One end of a toy's 2 mm square steel crankshaft needs a round running surface and a stop for its crank. From the middle of the shaft, where a gear's hub ends, the ABS gearbox wall begins at 6.9 mm and ends at 8.3 mm, with a greased seat of 4.53 mm bore, whose inner 0.3 mm is a lead-in; the crank is pressed on until it stops at 8.5 mm. Within the first 1.2 mm a wheel's teeth pass 2.5 mm from the shaft's axis. A person leaning on the toy can load the seat with 34 N, and the shaft turns at 94 rpm. Production is 200,000 a year.

A short ring in the wall would do as a bearing, but the crank would push it inward during pressing. One sleeve from the gear's hub out to 8.5 mm is both journal and distance piece.

It is moulded in PA6, which runs on ABS with grease. The journal is 4.4 mm in diameter, 0.13 mm under its seat; the seat's lead-in and the journal's chamfer leave 1.0 mm of the wall to carry it, and 34 N over 4.4 × 1.0 mm is 7.7 MPa, reached only under abuse.

The outer 3 mm, including a 0.3 mm chamfer, is the running part. From there the sleeve tapers to 4.26 mm at the inner end, which gives draft and clears the passing teeth by nearly 0.4 mm.

The square bore is 1.94 mm, a 0.06 mm press. Its lead-in is at the inner end, where the shaft enters.

The model, in CadQuery:

```python
"""Shaft bush. The origin is the middle of the crankshaft; the bush runs outward along -Z."""

import math
import cadquery as cq

SHAFT = 2.0
CRANK_X = 8.5
SQUARE_CORNER, SQUARE_GRIP = 0.3, 0.06  # the crankshafts are square; their corners, and how much tighter the bores are
HUB_D = 4.4
BUSH_JOURNAL = 3.0


def rounded_square(side, radius):
    return cq.Sketch().rect(side, side).vertices().fillet(radius)


def square_bore(start, end):
    """Grips a crankshaft; it has a lead-in at its start."""
    side, way = SHAFT - SQUARE_GRIP, math.copysign(1, end - start)
    lead, grow = way * 0.3, 0.25
    square = rounded_square(side, SQUARE_CORNER)
    wide = rounded_square(side + 2 * grow, SQUARE_CORNER + grow)
    mouth = (
        cq.Workplane("XY", origin=(0, 0, start))
        .placeSketch(wide, square.moved(cq.Location(cq.Vector(0, 0, lead))))
        .loft(ruled=True)
    )
    bore = cq.Workplane("XY", origin=(0, 0, start + lead)).placeSketch(square).extrude(end - start - lead)
    return mouth.union(bore)


def sleeve(shoulder, end):
    """From the middle of a crankshaft, where it meets the gear's hub, out to a journal that the crank stops on."""
    r, way = HUB_D / 2, math.copysign(1, end)
    return (
        cq.Workplane("XZ")
        .polyline([(0, 0), (r - 0.07, 0), (r, shoulder), (r, end - way * 0.3), (r - 0.3, end), (0, end)])
        .close()
        .revolve(360, (0, 0, 0), (0, 1, 0))
    )


bush = sleeve(BUSH_JOURNAL - CRANK_X, -CRANK_X).cut(square_bore(0, -CRANK_X))

result = bush
```
